Design the cover that closes a servo's gear side and bolts it to the host. Datum: middle of the rim, z up, x lengthwise, mm.

- Deck below: 38.1 × 17.8, R1.2, which must centre you. You bear on its corner pads at z = 1.8.
- Thread-forming 1.6 screws rise at (±17.55, ±7.4) to z = 7.65.
- A 0.6 cord ring round the deck lies on a face at z = −0.1; squeeze it to 0.45.
- Wheels on y = 0: 17.3 across at x = 10.2, up to z = 6; 15.7 at −10.7, up to 3, with a drum 10.2 across up to 6; 15.7 at −1.4, up to 8.1.
- Pin bushes, 4.5 × 2, at x = −1.4 and −10.7, facing down at z = 8.3: 255 N.
- Bearing, 10 × 2.5, at x = 10.2, top at z = 11.15: 240 N. Above it a 6 × 1 O-ring seals the 6 shaft.
- The horn turns above z = 13.1.
- A label, 14.4 × 15.2 × 0.2, is glued into the top at x = −5.
- Host: opening 41.2 × 21, M4 screws on 49 × 10, plate under the rim.

Splashed; 100,000 yearly.

Seats, screw bosses and ears all face along z, so a two-plate mould makes the cover in one shot. PA6-GF30 is stiff enough for the pins and takes thread-forming screws. The main walls have 0.6° of draft.

The roof is 1.8 mm thick, or 1.6 mm under the label's recess, because it carries the pins; the shoulder is 1.2 mm. The bushes' seats reach up into the roof and leave only 0.7 mm above them. The pins push sideways, though: 255 N on 4.5 × 1.85 mm of seat is 31 MPa, and moist PA6-GF30 bears about 100 MPa. Each bush and the bearing sit in a boss with 1.2 mm of wall. Eight crush ribs grip the bearing, so the seat needn't be moulded to a press fit. Eight more centre the cover on the deck.

The screw bosses are cut back round the gears. Beside the largest wheel the room's edge is 1.58 mm from the screw's axis, which leaves 0.9 mm beyond the 1.35 mm pilot and 0.2 mm to the teeth.

The rim's groove is 0.35 mm deep; with the 0.1 mm seam it squeezes the cord to 0.45 mm. The ears are 2.5 mm thick and 54.5 mm over their ends. A sloping rib braces each one between its two 4.5 mm holes. The boss round the shaft ends at z = 12.8, under the horn.

The model, in CadQuery:

```python
"""Top cover. Origin: the middle of its rim."""

import cadquery as cq

DRAFT = 0.6  # degrees, on moulded walls
LEAD_IN = 0.3
SMALL_LEAD_IN = 0.1  # on the finer bores and edges
BLEND = 0.4  # inside corners of the mouldings
CRUSH_R, CRUSH = 0.4, 0.04  # crush ribs in the moulded seats, and how far each is pressed in
SEAT_PLAY, SEAT_RIBS = 0.02, 8  # a side, between the ribs of a bearing's seat
CASE_L, CASE_W, CASE_H = 40.6, 20.4, 39
BOTTOM_H = 5.5
SEAM = 0.1  # between each cover's rim and the sleeve
SLEEVE_H = 22.1
SLEEVE_Z = BOTTOM_H + SEAM
SLEEVE_TOP = SLEEVE_Z + SLEEVE_H
JOINT_Z = SLEEVE_TOP + SEAM  # underside of the ears
SCREW_X, SCREW_Y = 17.55, 7.4
SCREW_PILOT = 1.35
SPIGOT_L, SPIGOT_W, SPIGOT_R = 38.1, 17.8, 1.2  # deck and bottom lip, which enter the sleeve
SPIGOT_PLAY = 0.05  # a side
GLAND_W, GLAND_H = 0.8, 0.45  # the stretched cord is squeezed by 24% and fills 76%
GROOVE_H = GLAND_H - SEAM
OUTPUT_X = 10.2
CENTRE_X = OUTPUT_X - 11.6
MOTOR_X = CENTRE_X - 9.3  # motor and end pin
TOP_R = 0.7
TOP_WALL, ROOF = 1.2, 1.8  # the roof carries the pins, 255 N at stall
SHOULDER_H, SHOULDER_CHAMFER = 9.2, 0.55
PLATEAU_H, PLATEAU_W, PLATEAU_R, PLATEAU_CHAMFER = CASE_H - JOINT_Z, 18.8, 2.3, 0.9
PLATEAU_END = -19.5
STEP_D, STEP_H, STEP_CHAMFER = 13.4, 11.8, 0.45
BOSS_D, BOSS_H, BOSS_EDGE = 10.8, 12.8, 0.3
SHAFT_HOLE = 6.2
EAR_L, EAR_T, EAR_R, EAR_EDGE = 54.5, 2.5, 2, 0.2
MOUNT_L, MOUNT_W, MOUNT_D, MOUNT_SLOT = 49, 10, 4.5, 3  # standard servo mount, 49 x 10
RIB_T, RIB_H, RIB_R, RIB_END = 1.1, 1, 0.4, 26.8
LABEL_X = -5
LABEL_L = 14.4
LABEL_W = 15.2
LABEL_T = 0.2
LABEL_PLAY, LABEL_RECESS_R = 0.35, 1.2
PILOT_TOP, SCREW_BOSS_D, WHEEL_ROOM = 8.5, 4.1, 0.2  # beside the output wheel a boss keeps two screw diameters
GRIP_X, GRIP_Y = 16.5, 6.3  # crush ribs that centre the cover on the deck's pads
SEAT_WALL = 1.2  # round the bearing and the bushes
DECK_SINK = 2.2
DECK_Z, DECK_T = SLEEVE_TOP - DECK_SINK, 2.8
PAD_H = 4.1


def tip_d(module, count, shift, topped=0.0):
    """Tip diameter of involute spur teeth; topped is taken off it."""
    return round(module * (count + 2 + 2 * shift) - topped, 2)


WHEEL_2_TIP_D = tip_d(0.3, 50, 0.15)
OUTPUT_TIP_D = tip_d(0.5, 34, -0.5, topped=0.2)
BUSH_D, BUSH_L, BUSH_PRESS = 4.5, 2, 0.04  # reamed to the pins' own size, a push fit that holds their ends square
BUSH_PROUD = 0.15
END_PLAY = 0.2  # of the gears between their thrust faces
PASSING = END_PLAY + 0.1  # between gears that pass over each other
WHEEL_1_T = 0.8
WHEEL_3_T = 1.8
DRUM_H = 4.25
GEAR_1_Z = DECK_Z + DECK_T + BUSH_PROUD
GEAR_2_Z = GEAR_1_Z + WHEEL_1_T + PASSING
STACK_TOP = GEAR_2_Z + DRUM_H + PASSING + WHEEL_3_T
COVER_BUSH_Z = STACK_TOP + END_PLAY
OUTPUT_Z, OUTPUT_PLAY = 30.1, 0.15
COLLAR_H = 6.2
BEARING_D = 10
BEARING_T = 2.5
SHAFT_RING_SEAT_D = 7.6
SHAFT_RING_SEAT_H = 1.15
UPPER_BEARING_Z = OUTPUT_Z + COLLAR_H + OUTPUT_PLAY  # shut in between the cover's shoulder and the output's collar
BEARING_SEAT_Z = UPPER_BEARING_Z + BEARING_T


def rounded_rect(length, width, radius):
    return cq.Sketch().rect(length, width).vertices().fillet(radius).reset()


def spigot_outline(grow=0.0):
    return rounded_rect(SPIGOT_L + 2 * grow, SPIGOT_W + 2 * grow, SPIGOT_R + grow)


def gear_room():
    """The top cover's inside: its screw bosses come as near to the output wheel and the second wheel as these allow."""
    return (
        cq.Sketch()
        .rect(2 * SCREW_X - SCREW_BOSS_D, SPIGOT_W + 2 * SPIGOT_PLAY)
        .rect(SPIGOT_L + 2 * SPIGOT_PLAY, 2 * SCREW_Y - SCREW_BOSS_D)
        .push([(OUTPUT_X, 0)])
        .circle(OUTPUT_TIP_D / 2 + WHEEL_ROOM)
        .reset()
        .push([(MOTOR_X, 0)])
        .circle(WHEEL_2_TIP_D / 2 + WHEEL_ROOM)
        .reset()
        .clean()
        .vertices(">X or <X or >Y or <Y")
        .fillet(BLEND)
        .reset()
    )


def plateau_outline():
    radius = PLATEAU_W / 2
    return (
        cq.Sketch()
        .segment((OUTPUT_X, radius), (PLATEAU_END, radius))
        .segment((PLATEAU_END, -radius))
        .segment((OUTPUT_X, -radius))
        .arc((OUTPUT_X + radius, 0), (OUTPUT_X, radius))
        .assemble()
        .reset()
        .vertices("<X")
        .fillet(PLATEAU_R)
        .reset()
    )


def turned(points):
    """A solid turned about the z axis, from (radius, z) points."""
    return cq.Workplane("XZ").polyline(points).close().revolve(360, (0, 0), (0, 1)).val()


def crush_rib(length):
    """It stands on z = 0, and its top is tapered to lead in."""
    return turned([(0, 0), (CRUSH_R, 0), (CRUSH_R, length - 2 * LEAD_IN), (CRUSH_R / 2, length), (0, length)])


def at_height(z, x=0.0):
    return cq.Workplane("XY", origin=(x, 0, z))


def hanging_from(z, x=0.0):
    return cq.Workplane(cq.Plane(origin=(x, 0, z), xDir=(1, 0, 0), normal=(0, 0, -1)))


ceiling, seat_top, bush_z = PLATEAU_H - ROOF, BEARING_SEAT_Z - JOINT_Z, COVER_BUSH_Z - JOINT_Z
boss_foot, pad_top, plateau_front = bush_z + BUSH_PROUD, DECK_Z + PAD_H - JOINT_Z, OUTPUT_X + PLATEAU_W / 2

ear_outline = (
    rounded_rect(EAR_L, CASE_W, EAR_R)
    .rarray(MOUNT_L, MOUNT_W, 2, 2)
    .circle(MOUNT_D / 2, mode="s")
    .reset()
    .rarray(EAR_L, MOUNT_W, 2, 2)
    .rect(EAR_L - MOUNT_L, MOUNT_SLOT, mode="s")
    .reset()
    .clean()
)
ears = at_height(0).placeSketch(ear_outline).extrude(EAR_T, taper=DRAFT).faces(">Z").edges().fillet(EAR_EDGE)
for side in (1, -1):
    rise = cq.Vector(side * (CASE_L / 2 - RIB_END), 0, RIB_H)
    rib_plane = cq.Plane(origin=(side * RIB_END, 0, EAR_T), xDir=(0, -side, 0), normal=rise)
    rib_outline = rounded_rect(RIB_T, 1.6 * RIB_H, RIB_R).moved(cq.Location((0, -0.8 * RIB_H, 0)))
    ears = ears.union(cq.Workplane(rib_plane).placeSketch(rib_outline).extrude(rise.Length + TOP_WALL / 2))

# outside: shoulder, plateau, label recess and the two steps round the shaft
cover = (
    at_height(0)
    .placeSketch(rounded_rect(CASE_L, CASE_W, TOP_R))
    .extrude(SHOULDER_H, taper=DRAFT)
    .faces(">Z")
    .edges()
    .chamfer(SHOULDER_CHAMFER)
    .union(ears)
)
plateau = (
    at_height(SHOULDER_H)
    .placeSketch(plateau_outline())
    .extrude(PLATEAU_H - SHOULDER_H, taper=DRAFT)
    .faces(">Z")
    .edges()
    .chamfer(PLATEAU_CHAMFER)
)
label_recess = (
    at_height(PLATEAU_H, LABEL_X)
    .placeSketch(rounded_rect(LABEL_L + 2 * LABEL_PLAY, LABEL_W + 2 * LABEL_PLAY, LABEL_RECESS_R))
    .extrude(-LABEL_T)
)
step = at_height(PLATEAU_H, OUTPUT_X).circle(STEP_D / 2).extrude(STEP_H - PLATEAU_H).faces(">Z").edges().chamfer(STEP_CHAMFER)
boss = at_height(PLATEAU_H, OUTPUT_X).circle(BOSS_D / 2).extrude(BOSS_H - PLATEAU_H).faces(">Z").edges().fillet(BOSS_EDGE)
cover = cover.union(plateau).cut(label_recess).union(step).union(boss)

# inside: groove for the case ring, rebate over the deck, gear room with a screw boss in each corner
cover = (
    cover.cut(at_height(0).placeSketch(spigot_outline(GLAND_W)).extrude(GROOVE_H))
    .cut(at_height(0).placeSketch(spigot_outline(SPIGOT_PLAY)).extrude(pad_top))
    .cut(at_height(pad_top).placeSketch(gear_room()).extrude(SHOULDER_H - TOP_WALL - pad_top, taper=DRAFT))
)
plateau_room = (
    at_height(SHOULDER_H - TOP_WALL, (PLATEAU_END + plateau_front) / 2)
    .slot2D(plateau_front - PLATEAU_END - 2 * TOP_WALL, PLATEAU_W - 2 * TOP_WALL)
    .extrude(ceiling - SHOULDER_H + TOP_WALL, taper=DRAFT)
    .faces(">Z")
    .edges()
    .fillet(BLEND)
)
cover = cover.cut(plateau_room)
pilot = turned(
    [
        (0, 0),
        (SCREW_PILOT / 2 + 0.2, 0),
        (SCREW_PILOT / 2, LEAD_IN),
        (SCREW_PILOT / 2, PILOT_TOP - pad_top),
        (0, PILOT_TOP - pad_top),
    ]
)
cover = cover.cut(at_height(pad_top).rarray(2 * SCREW_X, 2 * SCREW_Y, 2, 2).eachpoint(lambda loc: pilot.moved(loc), True))
grip = crush_rib(pad_top - GROOVE_H)
for x, y in ((GRIP_X, SPIGOT_W / 2 + CRUSH_R - CRUSH), (SPIGOT_L / 2 + CRUSH_R - CRUSH, GRIP_Y)):
    cover = cover.union(hanging_from(pad_top).rarray(2 * x, 2 * y, 2, 2).eachpoint(lambda loc: grip.moved(loc), True))

# seats of the two pin bushes, the bearing and the shaft ring
bush_r, bush_depth = (BUSH_D - BUSH_PRESS) / 2, BUSH_L - BUSH_PROUD
bush_seat = turned([(0, 0), (bush_r + SMALL_LEAD_IN, 0), (bush_r, SMALL_LEAD_IN), (bush_r, bush_depth), (0, bush_depth)])
for x in (CENTRE_X, MOTOR_X):
    cover = cover.union(at_height(boss_foot, x).circle(BUSH_D / 2 + SEAT_WALL).extrude(ceiling - boss_foot))
    cover = cover.cut(cq.Workplane(obj=bush_seat.moved(cq.Location((x, 0, boss_foot)))))
bearing_r, ring_r = BEARING_D / 2 + SEAT_PLAY, SHAFT_RING_SEAT_D / 2
shaft_seats = turned(
    [
        (0, boss_foot),
        (bearing_r + LEAD_IN, boss_foot),
        (bearing_r, boss_foot + LEAD_IN),
        (bearing_r, seat_top),
        (ring_r + SMALL_LEAD_IN, seat_top),
        (ring_r, seat_top + SMALL_LEAD_IN),
        (ring_r, seat_top + SHAFT_RING_SEAT_H),
        (SHAFT_HOLE / 2, seat_top + SHAFT_RING_SEAT_H),
        (SHAFT_HOLE / 2, boss_foot + BOSS_H),
        (0, boss_foot + BOSS_H),
    ]
)
cover = cover.union(at_height(boss_foot, OUTPUT_X).circle(BEARING_D / 2 + SEAT_WALL).extrude(ceiling - boss_foot))
cover = cover.cut(cq.Workplane(obj=shaft_seats.moved(cq.Location((OUTPUT_X, 0, 0)))))
seat_rib = crush_rib(seat_top - boss_foot - LEAD_IN)
cover = cover.union(
    hanging_from(seat_top, OUTPUT_X)
    .polarArray(BEARING_D / 2 + CRUSH_R - CRUSH, 0, 360, SEAT_RIBS)
    .eachpoint(lambda loc: seat_rib.moved(loc), True)
)

result = cover
```
